Once a servo motor's stator is wound, every slot must be shut toward the rotor, and the two coils in it, which belong to different phases on a 600 V supply, must be parted. The slots lie 40 degrees apart. Each has a liner 0.5 mm thick whose lips lie on the backs of the tooth tips, 15.7 mm from the axis along the tooth, and end about 1 mm short of the slot's centre line. Between lips and wire 0.55 mm is free, between the coils about 1.1 mm, and the slot's back is 21.2 mm out along the tooth. The steel is 55 mm long, and the coils stand 6.4 mm past it at each end. The winding reaches 155 °C and is soaked in resin afterwards. Between wire and steel 3 mm of creepage is needed. With nine slots a motor, 180,000 are needed a year.

One section does both jobs: a T whose head shuts the slot and whose stem parts the coils. It is constant over its length, so it is extruded in PPSU, which bears the winding's 155 °C, and cut to length.

Head and stem are 0.5 mm thick. The head slides into the 0.55 mm between lips and wire. Its two wings follow the tooth backs, so the head is slightly bent. Each wing laps its lip by about 1.8 mm, and a path from wire to steel has to go round that overlap. With the 0.5 mm edges of wing and lip, and the 0.3 mm by which the lip overhangs the steel, the path is 3.1 mm long, just over the 3 mm needed.

The stem leaves about 0.3 mm to the coil on either side and ends about 0.1 mm short of the liner at the slot's back, so the wedge can be pushed in from one end without catching.

At 67.8 mm it is as long as the coils and keeps the phases apart at their ends too. The resin then fixes it.

The part in CadQuery (millimetres):

```python
"""Slot wedge. Pushed in after winding: its head laps the liner's lips and shuts the slot, its stem parts the two phases."""

from math import cos, radians, sin, tan
import cadquery as cq

SHEET_T = 0.5
SHEETS = 110
STACK = SHEETS * SHEET_T
SLOTS = 9
TOOTH_W = 4.7
TIP_BACK = 15.7
YOKE_FACE = 21.2
LINER_T = 0.5
WEDGE_PLAY = 0.2
CAP_T = 3
COIL_END = 3.4
SLOT_PITCH = 360 / SLOTS


def lean(length, angle):
    """How far a line that slopes by the angle shifts over a length."""
    return length * tan(radians(angle))


def beside_slot(along, across):
    """A point given along and across the tooth below a slot, seen from the slot's own centre line."""
    c, s = cos(radians(SLOT_PITCH / 2)), sin(radians(SLOT_PITCH / 2))
    return along * c + across * s, across * c - along * s


corner, edge = 1 / cos(radians(SLOT_PITCH / 2)), TOOTH_W / 2 + LINER_T + WEDGE_PLAY
under, over = TIP_BACK + LINER_T, TIP_BACK + 2 * LINER_T
side = [
    beside_slot(under, edge),
    beside_slot(over, edge),
    (over * corner - lean(LINER_T / 2, SLOT_PITCH / 2), -LINER_T / 2),
    ((YOKE_FACE - LINER_T) * corner - WEDGE_PLAY, -LINER_T / 2),
]
wedge = (
    cq.Workplane("XY")
    .polyline([(under * corner, 0), *side, *[(x, -y) for x, y in side[::-1]]])
    .close()
    .extrude(STACK / 2 + CAP_T + COIL_END, both=True)
)

result = wedge
```
